Two gearmotors on each side of a small robot car need a bracket between its decks. Datum: deck edge, mid-length, top of the lower deck; x along the edge, y inward, z up.

- Motor shafts, 7 mm, at x = ±55, z = 16, pointing outward.
- Each gear case has a locating nub, 4 mm across, at x = ±44, z = 16, and takes M3 through screws at x = ±34.5, z = 7.25 and 24.75. The case is 22.4 mm high.
- Lower deck: 4 mm holes at 10 mm pitch, first row at y = 5 and one column at x = 0, for M3.5 screws with heads 2.4 mm high.
- Upper deck underside at z = 30; the bracket should prop it.
- Deck spacers, 5.5 mm across flats, at x = ±80, y = 5.
- Wheel hubs turn 0.8 mm outside the deck edge at their bosses, 10.4 mm across, round the shafts; the rest of each wheel stays at least 5 mm outside it.
- Each wheel carries 3.4 N, 19.5 mm outside the edge, plus 2.8 N sideways at z = -19.5. Motor torque is up to 0.12 N m.
- 2,000 a year, indoors.

The hubs leave no room outside the deck edge, so the wall stands flush with it and the feet point inward. An angle in 1.2 mm DC01 is enough: a wheel's weight and side push, 3.4 N and 2.8 N, both at 19.5 mm, give 121 N mm, about 11 MPa across a 45 mm foot. The motor's torque puts 0.12/0.0175 = 7 N on each screw.

The two feet are 20 mm deep and end at x = ±75, because at ±80 they would run into the deck spacers. Each has two 4 mm holes, at x = ±50 and ±70, 15 mm in. The inner screw head lies under the gear case with 1.2 mm to spare.

The wall has an 8 mm hole for each shaft, 4.6 mm for the nub and 3.4 mm for the screws. It is 30 mm high and props the upper deck. Over the last 15 mm its top falls by 1 mm, so the deck can give near its spacers if the bend comes out high.

At 2,000 a year it is cut and folded without a die, then tumbled and painted.

The model, in CadQuery:

```python
"""Motor rail. An angle whose wall stands on y = 0, flush with the deck's edge, and whose two feet point to +y."""

import cadquery as cq

pitch = 10
sheet = 1
hole_d = 4
corner_r = 1.5
bend_r = 1
deck_gap = 30
ground_clearance = 18.5
deck_rows = 11
deck_w = deck_rows * pitch
lower_top = ground_clearance + sheet
wheelbase = 110
axle_z = 35.5
gear_bolt_x = 20.5
gear_bolt_gap = 17.5
nub_x = 11
rail_y, rail_l, rail_h, rail_foot = deck_w / 2, 160, deck_gap, 20
rail_arch, rail_arch_pitch = (60, 6), 105  # length and height of the openings under the wall, between and beside its feet
rail_t, rail_bolt_xs, rail_bolt_y, rail_relief = 1.2, (-70, -50, 50, 70), 40, (15, 1)
shaft_hole_d, nub_hole_d, gear_bolt_hole_d = 8, 4.6, 3.4


def rail_outline(depth):
    """The wall from the side, with both feet hanging depth below it. Each gearmotor has holes for its shaft, its locating nub and two screws.
    The top edge props the upper deck. Its ends fall away from the standoffs, so that the deck can give to the bend's tolerance."""
    end, (fall_l, fall) = rail_l / 2, rail_relief
    outline = (
        cq.Sketch()
        .polygon([(-end, -depth), (end, -depth), (end, rail_h - fall), (end - fall_l, rail_h), (fall_l - end, rail_h), (-end, rail_h - fall), (-end, -depth)])
        .push([(k * rail_arch_pitch, rail_arch[1] - rail_h / 2) for k in (-1, 0, 1)])
        .rect(rail_arch[0], rail_h, mode="s")
        .reset()
        .vertices("not >Y")
        .fillet(corner_r)
        .reset()
        .vertices(">Y")
        .fillet(rail_h)
        .reset()
    )
    for x, y, d in ((0, 0, shaft_hole_d), (nub_x, 0, nub_hole_d), *[(gear_bolt_x, k * gear_bolt_gap / 2, gear_bolt_hole_d) for k in (-1, 1)]):
        outline = (
            outline.push([(side * (wheelbase / 2 - x), axle_z - lower_top + y) for side in (-1, 1)])
            .circle(d / 2, mode="s")
            .reset()
        )
    return outline


outline = (
    cq.Workplane("XZ", origin=(0, 2 * rail_foot, 0))
    .placeSketch(rail_outline(pitch))
    .extrude(4 * rail_foot)
)
rail = (
    cq.Workplane("YZ", origin=(-rail_l / 2, 0, 0))
    .polyline([(0, 0), (rail_foot, 0), (rail_foot, rail_t), (rail_t, rail_t), (rail_t, rail_h), (0, rail_h)])
    .close()
    .extrude(rail_l)
    .edges("|X")
    .edges(cq.selectors.NearestToPointSelector((0, rail_t, rail_t)))
    .fillet(bend_r)
    .edges("|X")
    .edges(cq.selectors.NearestToPointSelector((0, 0, 0)))
    .fillet(bend_r + rail_t)
    .intersect(outline)
    .edges("|Z")
    .edges(">Y")
    .fillet(corner_r)
)
bolt_holes = (
    cq.Workplane("XY")
    .pushPoints([(x, rail_y - rail_bolt_y) for x in rail_bolt_xs])
    .circle(hole_d / 2)
    .extrude(2 * rail_t)
)

result = rail.cut(bolt_holes)
```
